A heat shield under a van clips to a stud near the mouth of the exhaust filter. This small bracket holds the stud. Everything is measured from the stud's axis and from the underside of the tab that carries the bracket.

- Tab: steel, 34 mm wide and 4 mm thick, flat from 27 to 49 mm behind the stud, then bent up.
- Behind it stands a 4 mm plate, from 53 to 57 mm, its lower edge 12.4 mm above the tab's underside. The bracket may be fixed to this too.
- The stud is an M5 x 16 hexagon bolt, 8 mm across flats, pointing down. At least 10 mm of thread must show.
- The clip pulls down with up to 200 N.
- Ahead of the stud there are 14 mm of room; a fitter's hands work there.
- Salt, water and stones.
- 3,000 pieces a year.

A flat strip reaching 27 mm ahead of the tab would be springy, so I fold a shallow channel from 2 mm S235: 42 mm wide and 14 mm high over all, laser-cut with two bends. Its section modulus is about 200 mm³. At the tab's front edge the clip gives 200 x 27 / 200 = 27 MPa.

The bends have a 2 mm inside radius, which leaves a flat exactly 34 mm wide for the tab. The sides rise beside the tab to 0.4 mm below the plate's edge, so they can be welded there as well and the tab isn't left to work alone.

It is 74 mm long, from 11 mm ahead of the stud to 6 mm past the plate. At the front the sides slope down to 4 mm over 19 mm, with a 12 mm radius at the top of the slope, so that no tall corner meets the fitter's hands. A 5.5 mm hole takes the bolt, and 14 mm of it shows below.

The model, in CadQuery:

```python
"""Tongue. The underside is at z = 0, the front edge at y = 0."""

import cadquery as cq

TONGUE_T = 2
TONGUE_W = 42
TONGUE_H = 14
TONGUE_SLOPE_L = 19
TONGUE_CORNER_R = 12
TONGUE_L = 74
STUD_HOLE, STUD_AT = 5.5, 11

channel = (
    cq.Workplane("XY")
    .box(TONGUE_W, TONGUE_L, TONGUE_H, centered=(True, False, False))
    .edges("|Y and <Z")
    .fillet(2 * TONGUE_T)
)
inside = (
    cq.Workplane("XY", origin=(0, 0, TONGUE_T))
    .box(TONGUE_W - 2 * TONGUE_T, TONGUE_L, TONGUE_H - TONGUE_T, centered=(True, False, False))
    .edges("|Y and <Z")
    .fillet(TONGUE_T)
)
slope = (
    cq.Workplane("YZ")
    .polyline([(0, 2 * TONGUE_T), (TONGUE_SLOPE_L, TONGUE_H), (0, TONGUE_H)])
    .close()
    .extrude(TONGUE_W, both=True)
)
stud_hole = cq.Workplane("XY").center(0, STUD_AT).circle(STUD_HOLE / 2).extrude(TONGUE_T)

result = (
    channel.cut(inside)
    .cut(slope)
    .edges("|X")
    .edges(">Z")
    .edges("<Y")
    .fillet(TONGUE_CORNER_R)
    .cut(stud_hole)
)
```
